- Closes the top of a robot's base under a laser scanner, and hides the columns that carry the body. 150 a year.
- Datum: x backward from the drive axle, y from the centre plane, z up from the mounting plate.
- Scanner at (-190, 0): base 56 × 56 mm, 20 mm high; head up to z = 52. It sees 270°, blind to the rear, and must lift out upward with this part in place.
- Supports with M4 threads: z = 22 at (-140, ±160) and (-30, ±185); z = 50 at (115, ±175).
- Body columns, 20 mm across, at (-30, ±60) and (160, ±130). The body's underside is at z = 63.
- A bundle of leads, 31 mm across, rises at (175, 0) and is laid in from behind. No lead is thicker than 6 mm.
- Side covers leave y = ±217 inside. The rear cover leaves x = 224 at the centre and 215 at y = ±160. Sensor housings fill the nose ahead of a curve that runs from x = -234 at the centre back to -190 at y = ±200.
- Visible, wiped clean, dry hall.

One visible skin has to be low round the scanner and high over the columns, which suits thermoformed 3 mm ABS: a single one-sided tool is affordable at 150 a year.

The floor's top face is at z = 25, on the 22 mm supports. Behind the scanner a wedge rises to z = 53. Its sides spread about 46° from the centre line, from a 70 mm nose radius. That keeps it inside the scanner's blind sector, whose edges leave the scanner at 45° from farther ahead. The front columns stand inside the wedge.

The wedge's walls lean 10° so the sheet releases from the tool, and its top edge has a 6 mm radius. Its foot has a radius of 3 mm above and 6 mm below, since the sheet can't follow a sharp corner.

Trimming adds a 58 × 58 mm window, 1 mm clear round the scanner's base, 23 mm holes for the columns, and a 38 mm hole with a 10 mm gap to the rear for the leads. Six countersunk M4 screws sit flush, clear of the scanner's view.

Alone, the front edge would be too limp for wiping. It reaches 120 mm ahead of the wedge, on roughly 140 mm of sheet beside the window (I = 140 × 3³ / 12 = 315 mm⁴). With ABS at 2300 MPa, 10 N would bend it by about 10 × 120³ / (3 × 2300 × 315) = 8 mm. So two ABS blocks, 15 × 15 mm and 22 mm high, are bonded to its underside at (-200, ±45), and stand on the mounting plate. They are 86 mm ahead of the wedge and leave 34 mm overhanging, so 10 N beside the window bend the edge by about 10 × (34³ / 3 + 34² × 86 / 4) / (2300 × 315) = 0.5 mm.

The part in build123d (millimetres):

```python
"""Slot floor. Here z counts from the ground: the mounting plate's top, the brief's z = 0, is at 200."""

from collections import namedtuple
from functools import cache
from math import asin, cos, pi, radians, sin, tan
from build123d import *

LEFT, RIGHT = SIDES = (-1, 1)
FRONT, REAR = -1, 1
CLEAR = {3: 3.4, 4: 4.5, 5: 5.5, 6: 6.6}  # clearance holes, ISO 273 medium
FAR = 400
Skin = namedtuple("Skin", "z nose tail half radii")
BASE = Skin((40, 253), (-268, -263), (232, 227), (224, 220), (700, 100, 45, 1500))
WALL = 3
SEAM = 0.6
SLOT_FLOOR = 225
SLOT_END = 66
FACET_BACK = 24
FACET_HALF = 200
WEDGE_TIP, WEDGE_R, WEDGE_DRAFT = -140, 70, 10
FOOT_R = 3  # upper face of the wedge's foot; the underside's radius is larger by the wall
TOP_PLATE_Z = (196, 200)
RISERS = [(x, side * y) for x, y in ((-30, 60), (160, 130)) for side in SIDES]
RISER_D = 20
TRUNK, TRUNK_HOLE, TRUNK_GAP = (175, 0), 38, 10  # the leads are laid in from behind, through the gap
LIDAR = (-190, 0)
FLOOR_PROPS = [(x, side * y) for x, y in ((-140, 160), (-30, 185)) for side in SIDES]
WEDGE_PROPS = [(115, side * 175) for side in SIDES]
EDGE_BLOCKS, EDGE_BLOCK = [(-200, side * 45) for side in SIDES], 15  # ABS, bonded on after forming; they carry the front edge
LIDAR_BASE = (56, 56, 20)


def at_height(skin, z):
    f = (z - skin.z[0]) / (skin.z[1] - skin.z[0])
    return [a + (b - a) * f for a, b in (skin.nose, skin.tail, skin.half)]


def end_of(skin, z, way, inset=0):
    """Tip, half width, crown radius, corner radius, and the angle at which the two meet, of the nose or the tail."""
    nose, tail, half = at_height(skin, z)
    crown, corner = skin.radii[:2] if way == FRONT else skin.radii[:1:-1]
    return (nose if way == FRONT else tail) - way * inset, half - inset, crown - inset, corner - inset, asin((half - corner) / (crown - corner))


def round_end(skin, z, way, angle, inset=0):
    """The point of the nose or tail whose normal makes that angle with the x axis."""
    tip, _, crown, corner, meet = end_of(skin, z, way, inset)
    a = min(angle, meet)
    return tip - way * (crown - (crown - corner) * cos(a) - corner * cos(angle)), (crown - corner) * sin(a) + corner * sin(angle)


def plan(skin, z, inset=0, back=0):
    """The skin's outline at a height, drawn in by inset, its nose set back."""
    with BuildSketch(Plane.XY.offset(z)) as outline:
        with BuildLine():
            sides = []
            for way, shift in ((FRONT, back), (REAR, 0)):
                meet = end_of(skin, z, way, inset)[4]
                tip, joint, mid, side = (Vector(round_end(skin, z, way, a, inset)) + (shift, 0) for a in (0, meet, pi / 4, pi / 2))
                ThreePointArc(joint, tip, (joint.X, -joint.Y))
                for s in SIDES:
                    ThreePointArc(*[(p.X, s * p.Y) for p in (joint, mid, side)])
                sides.append(side)
            for s in SIDES:
                Line(*[(p.X, s * p.Y) for p in sides])
        make_face()
    return outline.sketch


def rounded(corners, plane=Plane.XY, grow=0):
    """A polygon of (u, v) or (u, v, radius) corners on a plane."""
    turn = sum(a[0] * b[1] - b[0] * a[1] for a, b in zip(corners, corners[1:] + corners[:1]))
    with BuildSketch(plane) as shape:
        Polygon(*[c[:2] for c in corners[:: 1 if turn > 0 else -1]], align=None)
        for c in corners:
            if len(c) > 2 and c[2]:
                fillet(shape.vertices().sort_by_distance(c[:2])[0], c[2])
        if grow:
            offset(amount=grow, kind=Kind.INTERSECTION)
    return shape.sketch


def block(x, y, z, mode=Mode.ADD):
    """A box between two x, two y and two z."""
    with Locations(tuple(sum(span) / 2 for span in (x, y, z))):
        Box(*(abs(b - a) for a, b in (x, y, z)), mode=mode)


@cache
def slot_floor_form(inset):
    """The floor of the lidar slot, with the wedge that hides the risers."""
    spread = (SLOT_END - WEDGE_TIP) / (BASE.half[1] - WALL)
    wedge = [(WEDGE_TIP, 0, WEDGE_R), (WEDGE_TIP + spread * FAR, -FAR), (FAR, -FAR), (FAR, FAR), (WEDGE_TIP + spread * FAR, FAR)]
    with BuildPart() as form:
        extrude(rounded(wedge, Plane.XY.offset(SLOT_FLOOR - inset), -inset * tan(radians(45 - WEDGE_DRAFT / 2))), BASE.z[1] - SLOT_FLOOR, taper=WEDGE_DRAFT)
        fillet([e for e in form.edges().group_by(Axis.Z)[-1] if e.center().X < SLOT_END + 50], 6 - inset)
        block((-FAR, FAR), (-FAR, FAR), (SLOT_FLOOR - 60 + inset, SLOT_FLOOR - inset))
    return form.part


def trunk_way():
    with BuildSketch() as way:
        with Locations(TRUNK):
            Circle(TRUNK_HOLE / 2)
            Rectangle(FAR, TRUNK_GAP, align=(Align.MIN, Align.CENTER))
    return way.sketch


def slot_floor_outline():
    with BuildSketch() as outline:
        add(Pos(0, 0, -BASE.z[1]) * plan(BASE, BASE.z[1], WALL + SEAM))
        with BuildSketch(mode=Mode.SUBTRACT):
            Rectangle(FAR, 2 * FACET_HALF + 2, align=(Align.MAX, Align.CENTER))
            add(Pos(0, 0, -SLOT_FLOOR) * plan(BASE, SLOT_FLOOR, 0, FACET_BACK + 6), mode=Mode.SUBTRACT)
        fillet([v for v in outline.vertices() if abs(abs(v.Y) - FACET_HALF - 1) < 0.01 and -200 < v.X < 0], 4)
        with Locations(*RISERS):
            Circle(RISER_D / 2 + 1.5, mode=Mode.SUBTRACT)
        with Locations(LIDAR):  # the lidar lifts out through it
            RectangleRounded(LIDAR_BASE[0] + 2, LIDAR_BASE[1] + 2, 6, mode=Mode.SUBTRACT)
        add(trunk_way(), mode=Mode.SUBTRACT)
    return outline.sketch


SLOT_FLOOR_SCREWS = [(*p, SLOT_FLOOR) for p in FLOOR_PROPS] + [(*p, BASE.z[1]) for p in WEDGE_PROPS]  # flush

with BuildPart() as floor:
    add(slot_floor_form(0))
    add(slot_floor_form(WALL), mode=Mode.SUBTRACT)
    extrude(Pos(0, 0, TOP_PLATE_Z[1]) * slot_floor_outline(), FAR, mode=Mode.INTERSECT)
    for z, radius in ((SLOT_FLOOR, FOOT_R), (SLOT_FLOOR - WALL, FOOT_R + WALL)):  # the wedge's foot, above and below
        fillet([e for e in floor.edges() if abs(e.center().Z - z) < 0.01 and e.center().X > WEDGE_TIP and abs(e.center().Y) < FACET_HALF], radius)
    with Locations(*SLOT_FLOOR_SCREWS):
        CounterSinkHole(CLEAR[4] / 2, 4.5, counter_sink_angle=90)
    with Locations(*[(*p, TOP_PLATE_Z[1]) for p in EDGE_BLOCKS]):
        Box(EDGE_BLOCK, EDGE_BLOCK, SLOT_FLOOR - WALL - TOP_PLATE_Z[1], align=(Align.CENTER, Align.CENTER, Align.MIN))

result = floor.part
```
